All cables of a robot enter through this panel, which closes the window at the back of its base. Origin: the window's centre, x right and y up, seen from behind.

The window is 116 x 136 mm, in a milled seat of 145 x 165 with 9 mm corners. M4 threads lie at x = ±65, y = −64, 0 and 64.

Outside it carries:
- a power socket, cut-out 48 x 35, with four 4.5 mm holes on 70 x 32;
- a 15-pole and a 9-pole D-sub, cut-outs 28.2 and 19.8 x 11.4, M3 screws 33.3 and 25 apart;
- two M10 air unions with 13 mm hexagons.

Inside it carries a circuit board, 104 x 40, with holes on 94 x 30, and a battery, 58 x 18 x 18, under a strap with screws 38 apart. Board and strap sit on pressed-in M3 standoffs that need 4.2 mm holes.

Cable screens are earthed through the panel. Plugs are pushed and pulled by hand. 600 a year.

The panel has to conduct, hold pressed-in standoffs and carry threads, so I choose DC01 steel, 3 mm thick, with zinc plating. The laser cuts everything but the small threads, which are drilled and tapped in a jig. An M4 thread gets just over four turns, so the power socket's screws must be tightened gently.

The outline is 144 x 164 mm, which leaves 0.5 mm all round in the seat. Six 4.5 mm holes match its threads.

The board is the widest item, so it lies across the middle, centred at y = −7. Above it the two D-subs stand upright at x = ±44, with the battery between them. The heavy power socket sits low, at x = 14, y = −47. That frees the lower left corner for the air unions, one above the other, 18 mm apart, so that their 13 mm hexagons can be turned. Everything that reaches inward stays inside the window.

The model, in CadQuery:

```python
"""Rear panel."""

import cadquery as cq


def grid(xs, ys):
    return [(x, y) for y in ys for x in xs]


def both(value):
    return -value, value


CLEAR = {2: 2.4, 3: 3.4, 4: 4.5, 5: 5.5, 6: 6.6, 8: 9, 10: 11}
REAR_PANEL = (144, 164)
REAR_THICK = 3
REAR_CORNER = 9
STANDOFF_D = 4.2
BOARD_AT = (0, -7)
BOARD_PATTERN = (94, 30)
BATTERY_AT = (0, 40)
STRAP_SPAN = 38
POWER_AT, POWER_CUTOUT, POWER_PATTERN, POWER_THREAD = (14, -47), (48, 35), (70, 32), 4  # size 6B bulkhead housing
DSUB = {9: (19.8, 25), 15: (28.2, 33.3)}  # D-sub cut-out length and screw pitch
DSUB_HEIGHT = 11.4
DSUB_THREAD = 3
ENCODER_AT, REAR_USER_AT, REAR_AIR_AT = (44, 40), (-44, 40), ((-44, -57), (-44, -39))
UNION_THREAD = 10
REAR_TAPS = grid(both(65), (-64, 0, 64))
REAR_JACK_TAPS = [(x, y + dy) for (x, y), poles in ((ENCODER_AT, 15), (REAR_USER_AT, 9)) for dy in both(DSUB[poles][1] / 2)]
POWER_POINTS = grid(both(POWER_PATTERN[0] / 2), both(POWER_PATTERN[1] / 2))
POWER_TAPS = [(POWER_AT[0] + x, POWER_AT[1] + y) for x, y in POWER_POINTS]
BOARD_POINTS = grid(both(BOARD_PATTERN[0] / 2), both(BOARD_PATTERN[1] / 2))
BOARD_STANDOFFS = [(BOARD_AT[0] + x, BOARD_AT[1] + y) for x, y in BOARD_POINTS]
STRAP_STANDOFFS = grid([BATTERY_AT[0]], [BATTERY_AT[1] + y for y in both(STRAP_SPAN / 2)])


def rounded_plate(length, width, radius, at=(0, 0)):
    """A plate of the panel's thickness with rounded corners."""
    return (
        cq.Workplane("XY", origin=(*at, 0))
        .rect(length, width)
        .extrude(REAR_THICK)
        .edges("|Z")
        .fillet(radius)
    )


panel = rounded_plate(*REAR_PANEL, REAR_CORNER)
panel = panel.cut(rounded_plate(*POWER_CUTOUT, 2, at=POWER_AT))
for at, poles in ((ENCODER_AT, 15), (REAR_USER_AT, 9)):
    panel = panel.cut(rounded_plate(DSUB_HEIGHT, DSUB[poles][0], 2, at=at))

# threads are cut at their major diameter
result = (
    panel.faces(">Z")
    .workplane(origin=(0, 0, REAR_THICK))
    .pushPoints(REAR_TAPS)
    .hole(CLEAR[4])
    .pushPoints(BOARD_STANDOFFS + STRAP_STANDOFFS)
    .hole(STANDOFF_D)
    .pushPoints(REAR_AIR_AT)
    .hole(UNION_THREAD + 0.3)
    .pushPoints(REAR_JACK_TAPS)
    .hole(DSUB_THREAD)
    .pushPoints(POWER_TAPS)
    .hole(POWER_THREAD)
)
```
